- Two of these, one behind the other, fill the gap between a row of five battery blocks and the rear wall of their case.
- They must press the row forward with more than its weight of 90 N when the blocks are nominal.
- The gap is 15.8 mm. Each block may be 1 mm long or short, so it can be anything from 10.8 to 20.8 mm.
- In front is a solid spacer with a face of 56 x 40 mm; behind is flat sheet steel, with at least 80 x 55 mm clear.
- The wall is clamped home by hand tools against both rows at once, so keep the push below 250 N a row.
- Batteries are near: it must not feed a flame.
- Two rows in each product, 30,000 products: 120,000 pads a year.

The gap varies by 10 mm, so the pads need depth more than stiffness. Each is 12 mm thick. Two make 24 mm, squeezed by a third to 15.8. A single one would be loose in a 20.8 mm gap.

Firm, flame-retardant closed-cell foam gives 70 kPa at that squeeze. Over 56 x 40 mm, the full face of the spacer, this is 157 N: above the row's 90 N and below the 250 N limit.

At the ends of the range the squeeze is 55% and 13%. With five short blocks the push probably falls below the row's weight, and with five long ones it may pass 250 N; both are to be tested. A thicker stack would help the first and worsen the second.

The pad is a plain rectangle with 2 mm corners, cut from self-adhesive sheet on a steel-rule die. The adhesive holds it to the wall, or to the other pad, while the wall is fitted.

CAD program (FreeCAD, mm):

```python
"""End pad."""

import FreeCAD as App
import Part
from FreeCAD import Vector

PAD = (56, 40)
PAD_T = 12  # firm closed-cell foam, 70 kPa at a third: two pads press each row of 90 N forward with 157 N, and take up 5 either way
corner = 2

length, width = PAD
block = Part.makeBox(length, width, PAD_T, Vector(-length / 2, -width / 2, 0))

upright = [
    e
    for e in block.Edges
    if abs(e.Vertexes[0].Z - e.Vertexes[1].Z) > PAD_T / 2
]
result = block.makeFillet(corner, upright)

Part.show(result)
```
